- Forms the floor, front wall and rear wall of a press brake's oil tank, which holds 380 l of mineral oil.
- Datum: middle of the floor's underside, x to the right, z up.
- A flat steel deck carries the whole floor. The tank's end plates, 600 wide and 500 high, have their inner faces at x ±746. The lid lies at z 500, and a baffle stands across the middle.
- Rear wall, suction: a port pad at x 140, z 200; a strainer stud of 47.8 diameter passes through the wall into it.
- Rear wall, level gauge: two M10 studs at x 500, z 316.5 and 443.5.
- Rear wall, drain: a boss of 40 diameter with a bore of 21, at x 680, z 35.
- All joints to plates, pad and boss must be oil-tight.
- 20 tanks are built a year.

Three walls could be three sheets, but then two long seams would lie at the lowest edges, always under oil. I fold one sheet of 4 mm S235 into a U, 600 wide, 500 high and 1,492 long, so those edges are bends. The steel welds readily to ends, lid and deck.

380 l stand 430 deep and press on the floor with 3.7 kPa. If a wall strip 500 high carried that pressure all the way up, its stress would be 0.0037 × 500² / 8 / (4² / 6) = 43 N/mm². At 2 mm it would be four times as much.

The bends have an inner radius of 6, so 10 outside. The drain boss starts 15 above the underside and still lands on flat wall.

All holes are laser-cut before folding: 54 for the strainer's stud, which leaves 3 mm all round, two of 10.5 for the gauge and 22 for the drain.

CAD program (CadQuery, mm):

```python
"""Tank shell."""

import cadquery as cq


def span(size, middle=0):
    """The two ends of a size about its middle."""
    return middle - size / 2, middle + size / 2


TANK_L = 1500
TANK_YS = (560, 1160)
TANK_H = 500
TANK_T = 4
TANK_W = TANK_YS[1] - TANK_YS[0]
LEVEL_GAUGE_Z, LEVEL_GAUGE_STUDS = 380, span(127)
LEVEL_GAUGE_X = 500
DRAIN_X = 680
MOTOR_X = -190
MOTOR_AXIS = 200
BELL_L = 240
PUMP_PORT = 90
PUMP_X = MOTOR_X + BELL_L
BEND_R = 6  # inside radius of the folds

front, back = span(TANK_W)
length = TANK_L - 2 * TANK_T

inside = (
    cq.Workplane("XY", origin=(0, 0, TANK_T))
    .box(length, TANK_W - 2 * TANK_T, TANK_H, centered=(True, True, False))
    .faces("<Z")
    .edges("|X")
    .fillet(BEND_R)
)
shell = (
    cq.Workplane("XY")
    .box(length, TANK_W, TANK_H, centered=(True, True, False))
    .faces("<Z")
    .edges("|X")
    .fillet(BEND_R + TANK_T)
    .cut(inside)
)

# Holes through the back wall
holes = (
    cq.Workplane("XZ", origin=(0, back, 0))
    .pushPoints([(PUMP_X + PUMP_PORT, MOTOR_AXIS)])
    .circle(54 / 2)
    .pushPoints([(LEVEL_GAUGE_X, LEVEL_GAUGE_Z + z) for z in LEVEL_GAUGE_STUDS])
    .circle(10.5 / 2)
    .pushPoints([(DRAIN_X, 35)])
    .circle(22 / 2)
    .extrude(TANK_T)
)

result = shell.cut(holes)
```
